Two gears in a robot's elbow run 104 mm apart, and their play has to be set once the case is closed. This piece holds the front bearing of the smaller gear's shaft and makes it adjustable.

- It sits in a 42 mm bore of an aluminium case, 16 mm deep. Behind the bore's floor is a 5 mm wall with a 10.5 mm hole to the outside.
- The bearing's outer ring is 35 mm across and 11 mm wide. Everything inside a 28 mm circle turns.
- The bearing's centre must move at least 0.12 mm toward the other gear or away from it, by a tool from outside, and then stay locked.
- Peak bearing load 4 kN; gear oil.
- One per robot, 1,000 a year.

Turning an off-centre seat moves the bearing finely and needs only one small hole in the case. The body is 41.98 mm across, to turn in its bore, and the 35 mm seat lies 0.15 mm off centre. A quarter turn either way from the middle gives the full 0.15 mm. The thinnest wall round the ring is still 3.3 mm.

The load tries to turn the bush with only 4,000 N × 0.15 mm = 0.6 N m, so clamping it against the case floor is enough. An M10 stem, 19 mm long, goes out through the wall for a sealing lock nut, as a plain one would let gear oil seep out through the hole and along the thread. A 2 mm slot in its end takes a screwdriver that holds the setting while the nut is tightened.

The seat is 11.2 mm deep, with a 28 mm relief below it that keeps the turning parts free. C45 needs no hardening here, as nothing slides in service. The outside is turned and threaded, then the seat is bored off centre on a mill.

The part in build123d (millimetres):

```python
"""Eccentric bush."""

from math import hypot, radians, tan
from typing import NamedTuple
from build123d import *

TOP = Plane.XY
COARSE = {3: 0.5, 4: 0.7, 5: 0.8, 6: 1, 8: 1.25, 10: 1.5, 12: 1.75, 16: 2}
EDGE = 0.5  # lead-in on seats and shaft ends
SLIP = -0.04
ECCENTRIC = 0.15


class Holes(NamedTuple):
    """Like holes that start at a level of a plane, entered from its upper (way 1) or lower side."""
    plane: Plane
    level: float
    way: int
    points: list
    d: float
    depth: float
    kind: str = "through"  # or drilled, blind, tap, tap through, ream, dowel, bore, face
    seat: float = 0  # spot face or counterbore
    above: float = 0  # how far metal stands above the level
    pitch: float = 0  # of a fine thread

    def places(self, lift=0):
        flip = Rot(0 if self.way > 0 else 180, 0, 0)
        return [self.plane.location * Pos(u, v, self.level) * flip * Pos(0, 0, lift) for u, v in self.points]


class Round(NamedTuple):
    """A turned piece along z from 0: steps of (diameter, length), tapers of (diameter, diameter, length)."""
    outside: list
    inside: list = []
    grooves: list = []  # (root diameter, start, width)

    @property
    def length(self):
        return sum(step[-1] for step in self.outside)


BUSH, BUSH_SLOT = Round([(42 + SLIP / 2, 16), (10, 19)], grooves=[(7.7, 16, 3)]), (2, 3)
BUSH_SEAT = Holes(TOP, 0, -1, [(0, -ECCENTRIC)], 35, 11.2, "bore")
BUSH_RELIEF = Holes(TOP, BUSH_SEAT.depth, -1, BUSH_SEAT.points, 28, 1, "face", above=0.5)


def cornered(points):
    """A polygon whose corners (u, v) may carry a radius."""
    face = Face(Wire.make_polygon([p[:2] for p in points]))
    for u, v, r in (p for p in points if len(p) > 2):
        face = face.fillet_2d(r, [face.vertices().sort_by_distance((u, v, 0))[0]])
    return face


def contour(steps, way=1):
    """Points (diameter, z) along turned steps, with a chamfer on each outside corner; way -1 for a bore."""
    points, z = [], 0
    for k, step in enumerate(steps):
        first, last, length = step[0], step[-2], step[-1]
        rise = way * (first - steps[k - 1][-2]) if k else 9
        fall = way * (last - steps[k + 1][0]) if k + 1 < len(steps) else 9
        a, b = (min(EDGE, jump / 2) if jump > 0.4 and len(step) == 2 else 0 for jump in (rise, fall))
        points += [(first - 2 * a * way, z), (first, z + a), (last, z + length - b), (last - 2 * b * way, z + length)]
        z += length
    return [p for p, q in zip(points, [(-1, -1)] + points) if hypot(p[0] - q[0], p[1] - q[1]) > 1e-6]


def spun(points, plane=TOP, at=(0, 0), hollow=False):
    """A body of revolution through points (diameter, level, corner radius)."""
    ends = [] if hollow else [(0, points[-1][1]), (0, points[0][1])]
    section = cornered([(p[0] / 2, *p[1:]) for p in list(points) + [e for e in ends if e not in points]])
    return plane.location * Pos(*at) * Solid.revolve(Plane.XZ * section, 360, Axis.Z)


def cut(*tools):
    add(list(tools), mode=Mode.SUBTRACT, clean=False)


def turn(piece):
    """The revolved blank with its bore and grooves."""
    add(spun(contour(piece.outside) + contour(piece.inside, -1)[::-1], hollow=bool(piece.inside)))
    for root, start, width in piece.grooves:
        cut(spun([(root, start), (root + 12, start), (root + 12, start + width), (root, start + width)], hollow=True))


def pitch_of(holes):
    return holes.pitch or COARSE[holes.d]


def pilot_of(holes):
    """The drill that goes before a tap or reamer, and how deep its full diameter runs."""
    if "tap" in holes.kind:
        return round(holes.d - pitch_of(holes) + 0.01, 1), holes.depth + 2 * pitch_of(holes)
    return (holes.d - 0.2, holes.depth + 1.5) if holes.kind == "ream" else (holes.d, holes.depth)


def drill(*patterns):
    """Holes with their spot faces, lead-ins and drill points."""
    tools = []
    for h in patterns:
        mouth = [(h.seat, h.above), (h.seat, 0)] if h.seat else [(h.d, h.above + 1)]
        if h.kind in ("bore", "ream", "dowel"):
            mouth = (mouth if h.seat else [(h.d + 2 * EDGE, 0.5)]) + [(h.d + 2 * EDGE, 0), (h.d, -EDGE)]
        elif h.seat:
            mouth.append((h.d, 0))
        points = mouth + [(h.d, -h.depth - ("through" in h.kind))]
        if h.kind in ("drilled", "tap", "ream", "blind", "dowel"):
            d, depth = pilot_of(h)
            points += [(d, -h.depth), (d, -depth)] * (d < h.d) + [(0, -depth - d / 2 * tan(radians(20)))]
        tools += [place * spun(points) for place in h.places()]
    cut(*tools)


width, depth = BUSH_SLOT
with BuildPart() as bush:
    turn(BUSH)
    drill(BUSH_SEAT, BUSH_RELIEF)
    with BuildSketch(TOP.offset(BUSH.length)):
        Rectangle(BUSH.outside[0][0], width)
    extrude(amount=-depth, mode=Mode.SUBTRACT)

result = bush.part
```
